- The upper outer surface of a cargo drone's centre wing, x to starboard, y forward from the aircraft's middle.
- It meets the lower skin at the chord plane, the outer wings at x ±950 and the tail boom at y −1000. Inside, the nose is at y 181 and the crown rises 96 mm.
- It rests on ribs at x ±172, ±400, ±640 and ±947, and on stringers at y −100, −165 and −230.
- Removable hatches lie flush in it (x by y, corner radius): 290 × 540, R50, at (0, −575); 96 × 340, R44, at (±817, −140); 780 × 160, R76, at (0, 14).
- Fixed oval aerial windows, 96 × 80, sit in the nose at x ±530.
- Two 28 mm round fittings: (0, −930) and (0, −884).
- Air load: 930 Pa on average in a 3 g gust. Rain.
- 24 a year.

A shell 1.9 m wide and 1.2 m long, with curvature both ways, is too large to print and too few are needed for an injection mould. Vacuum-formed ABS needs one simple tool. Because the skin ends at the chord plane, it opens downwards everywhere and lifts straight off.

The wall is 1.9 mm, since a sheet this large must keep its shape while it is trimmed and bonded. In flight the ribs hold it, and near the crown, where compression is highest, the stringers divide it into small panels that resist buckling.

All openings are routed after forming. The hatches get a 1 mm gap all round, so that they come out freely. Only the one at (0, −575) lies on a seal, though. At the other three the gap is open, and rain would run through it to the power and signal plugs in the pylons below. These three gaps are therefore covered with waterproof vinyl tape each time the hatches are closed, in short overlapping pieces round the corners. The tape is 50 mm wide, since it has to seal over the hatches' screws too: their heads reach 10 mm in from the hatch's edge, and 25 mm tape centred on the gap would pass them by only 2 mm. The joints with the outer wings and the boom come apart too and have no seal, so the same tape covers them on top, and round the wing's nose, each time these are fitted. Without the tape the wing is not rainproof, so it belongs on the list of checks before a flight. The windows are bonded in, so their openings follow the 96 × 80 oval without that gap. The round fittings get 28.6 mm holes. The edges stop 0.08 mm short of each joint plane. That is half a bond line towards the lower skin, and a small clearance towards the outer wings and the boom.

The part in FreeCAD (millimetres):

```python
"""Centre upper skin."""

import math
import FreeCAD as App
import Part
from FreeCAD import Vector

NACELLE_X = 817
CENTRE_SKIN = 1.9
SEAM = 0.08
GAP = 1.0  # round a hatch; taped over where the hatch has no seal
LAND = 0.3  # half the inside depth of a trailing edge
WING_JOINT_X, TAIL_JOINT_Y = 950, -1000
CENTRE = [(0, 181, -1500, -90, 96, 75, 4.4), (100, 181, -1440, -90, 95, 75, 4.1), (200, 180, -1260, -90, 91, 74, 3.3), (300, 180, -1000, -88, 86, 73, 2.7), (430, 179, -750, -85, 80, 72, 2.2),
          (565, 178, -584, -81, 75, 71, 1.9), (685, 177, -512, -78, 72, 70, 1.75), (850, 176, -465, -76, 69, 69, 1.7), (950, 175, -452, -75, 68, 68, 1.7), (1000, 174, -447, -74, 67, 67, 1.7)]


def curve(rows, at):
    """The row at that station, on smooth curves through the given rows that never overshoot them."""
    k = min(max(sum(r[0] <= at for r in rows) - 1, 0), len(rows) - 2)
    rate = lambda j, i: (rows[j + 1][i] - rows[j][i]) / (rows[j + 1][0] - rows[j][0])

    def slope(j, i):
        p, q = rate(max(j - 1, 0), i), rate(min(j, len(rows) - 2), i)
        return 2 * p * q / (p + q) if p * q > 0 else 0

    h = rows[k + 1][0] - rows[k][0]
    t = (at - rows[k][0]) / h
    return [(1 + 2 * t) * (1 - t) ** 2 * rows[k][i] + t * (1 - t) ** 2 * h * slope(k, i) + t * t * (3 - 2 * t) * rows[k + 1][i] + t * t * (t - 1) * h * slope(k + 1, i) for i in range(1, len(rows[0]))]


def steps(first, last, count):
    return [first + (last - first) * k / count for k in range(count + 1)]


def foil_height(y, front, back, crest, high, full):
    """Height of an aerofoil over its chord: an elliptic nose, then a convex run to the trailing edge."""
    if y >= crest:
        return high * math.sqrt(max(1 - ((y - crest) / (front - crest)) ** 2, 0))
    return LAND + (high - LAND) * (1 - ((crest - y) / (crest - back)) ** full)


def foil(front, back, crest, above, below, full, count):
    """An aerofoil as one run of points, from the trailing edge under the chord, round the nose and back."""
    ys = [front - (front - back) * (1 - math.cos(0.6 * math.pi * t)) / (1 - math.cos(0.6 * math.pi)) for t in steps(0, 1, count)]
    return [(y, -foil_height(y, front, back, crest, below, full)) for y in ys[:0:-1]] + [(y, foil_height(y, front, back, crest, above, full)) for y in ys]


def grown(outline, at, grow):
    """The outline at a station, moved out by a wall measured square to the surface."""
    run, before, after = outline(at), outline(at - 0.5), outline(at + 0.5)
    ring = [run[0], *run, run[-1]]
    points = []
    for k, (u, v) in enumerate(run):
        du, dv = ring[k + 2][0] - ring[k][0], ring[k + 2][1] - ring[k][1]
        nu, nv = dv / math.hypot(du, dv), -du / math.hypot(du, dv)
        su, sv = after[k][0] - before[k][0], after[k][1] - before[k][1]
        out = grow * math.hypot(1, su * nu + sv * nv)
        if k in (0, len(run) - 1):  # mitred with the blunt edge
            aside = 0.7 * grow * math.copysign(math.hypot(1, su), nu)
            points.append((u + aside, v + (out - aside * nu) / nv))
        else:
            points.append((u + out * nu, v + out * nv))
    return points


def wire(run, x):
    """A spline through the run, closed by a straight edge."""
    points = [Vector(x, y, z) for y, z in run]
    spline = Part.BSplineCurve()
    spline.interpolate(Points=points, Parameters=[float(k) for k in range(len(points))])
    return Part.Wire([spline.toShape(), Part.LineSegment(points[-1], points[0]).toShape()])


def body(outline, stations, grow):
    """A loft of the outline along x. It is the forming tool's surface at grow 0."""
    return Part.makeLoft([wire(grown(outline, at, grow), at) for at in stations], True, False, False, 8)


def block(x0, x1, y0, y1, z0, z1):
    return Part.makeBox(x1 - x0, y1 - y0, z1 - z0, Vector(x0, y0, z0))


FAR = 3000


def centre_row(x):
    return curve([(-r[0], *r[1:]) for r in CENTRE[:0:-1]] + CENTRE, x)


def centre_outline(x):
    return foil(*centre_row(x), count=12)


def centre_body(grow):
    xs = [r[0] for r in CENTRE if r[0] != WING_JOINT_X]
    return body(centre_outline, [-x for x in xs[:0:-1]] + xs, grow)


CENTRE_HATCH, PYLON_HATCH, SPAR_HATCH = (0, -575, 540, 290, 50, 60), (NACELLE_X, -140, 340, 96, 44, 66), (0, 14, 160, 780, 76, 7)
WINDOW_X, WINDOW = 530, (96, 80)  # the aerials' windows in the leading edge
SAFETY_D = 28
PANEL_UNITS = {"Master switch": (0, -930), "Ground socket": (0, -884)}
BASE_Z = -1


def hatch_prism(hatch, grow=0.0):
    x, y, length, width, corner, _ = hatch
    dx, dy = width / 2 + grow, length / 2 + grow
    lid = block(x - dx, x + dx, y - dy, y + dy, BASE_Z, BASE_Z + FAR)
    return lid.makeFillet(corner + grow, [e for e in lid.Edges if e.BoundBox.ZLength > FAR / 2])


def port(hatch):
    return (-hatch[0], *hatch[1:])


HATCHES = {"Centre hatch": CENTRE_HATCH, "Starboard hatch": PYLON_HATCH, "Port hatch": port(PYLON_HATCH), "Spar hatch": SPAR_HATCH}


def centre_box():
    """The boom parts from the wing where the router's table ends"""
    return block(SEAM - WING_JOINT_X, WING_JOINT_X - SEAM, TAIL_JOINT_Y + SEAM, 300, SEAM, 300)


def unit_hole(spot):
    return Part.makeCylinder(SAFETY_D / 2 + 0.3, FAR, Vector(*spot, BASE_Z))


def window_prism(side):
    centre = Vector(side * WINDOW_X, centre_row(WINDOW_X)[0], BASE_Z)
    window = Part.Ellipse(centre, WINDOW[0] / 2, WINDOW[1] / 2)
    return Part.Face(Part.Wire([window.toShape()])).extrude(Vector(0, 0, FAR))


def upper_openings():
    return [*(hatch_prism(hatch, GAP) for hatch in HATCHES.values()), *map(unit_hole, PANEL_UNITS.values()), window_prism(1), window_prism(-1)]


skin = centre_body(CENTRE_SKIN).common(centre_box())
skin = skin.cut(centre_body(0))
for opening in upper_openings():
    skin = skin.cut(opening)

result = skin
Part.show(result)
```
